- Sets the tension of a toothed drive belt by shifting the slide that carries its idler wheel. Two separate screws then clamp the slide.
- The slide lies against the back of a 3 mm web. A 6.1 mm hole in the web is the datum.
- In the slide's face is a pocket 3.1 mm deep, 11.1 mm long in the direction of shift and 12.3 mm across it. At mid-stroke its middle lies 1.6 mm to the side of the hole's axis.
- The idler must move 3 mm in all.
- Highest belt pull while setting: 60 N in each of two strands.
- Only the web's front is within reach, with an ordinary screwdriver.
- Needed: 1,200 a year.

A fitter has to move the slide from the far side of the web, so the part is an eccentric: a disc in the slide's pocket and a stem that turns in the web's hole.

The disc is 11 mm across and 3 mm thick, a running fit in the pocket. It is trapped between slide and web and needs no fixing of its own. The 6 mm stem stands 2 mm off the disc's centre. A turn of 49° to either side shifts the slide by 2 × sin 49° = 1.5 mm, which makes the 3 mm asked for.

Two strands pull 120 N, so the screwdriver needs at most 120 × 0.002 = 0.24 N m plus friction. The stem rises 3 mm above the web, with a slot 1 mm wide and 1.5 mm deep.

Stainless steel 303 cuts cleanly and needs no coating that would wear in the hole. The disc is turned and parted off; the off-centre stem and the slot are milled.

The part in CadQuery (millimetres):

```python
"""Tension cam. A screwdriver turns it, to 40 N a strand on the machine's level belt drives and 60 N on its upright one.

Its stroke takes up two teeth of belt. The origin is the disc's centre, on the face that lies against the web, with z toward
the web's front; the axis of the stem and of the web's hole is at x = 0, y = -2.
"""

import cadquery as cq

CAM_D = 11
CAM_T = 3
CAM_THROW = 2
CAM_STEM = 6
CAM_TOP = 6
CAM_SLOT = (1, 1.5)

slot = cq.Workplane("XY", origin=(0, -CAM_THROW, CAM_TOP - CAM_SLOT[1])).box(
    2 * CAM_STEM, CAM_SLOT[0], CAM_SLOT[1], centered=(True, True, False)
)

cam = (
    cq.Workplane("XY")
    .circle(CAM_D / 2)
    .extrude(-CAM_T)
    .moveTo(0, -CAM_THROW)
    .circle(CAM_STEM / 2)
    .extrude(CAM_TOP)
    .cut(slot)
)

result = cam
```
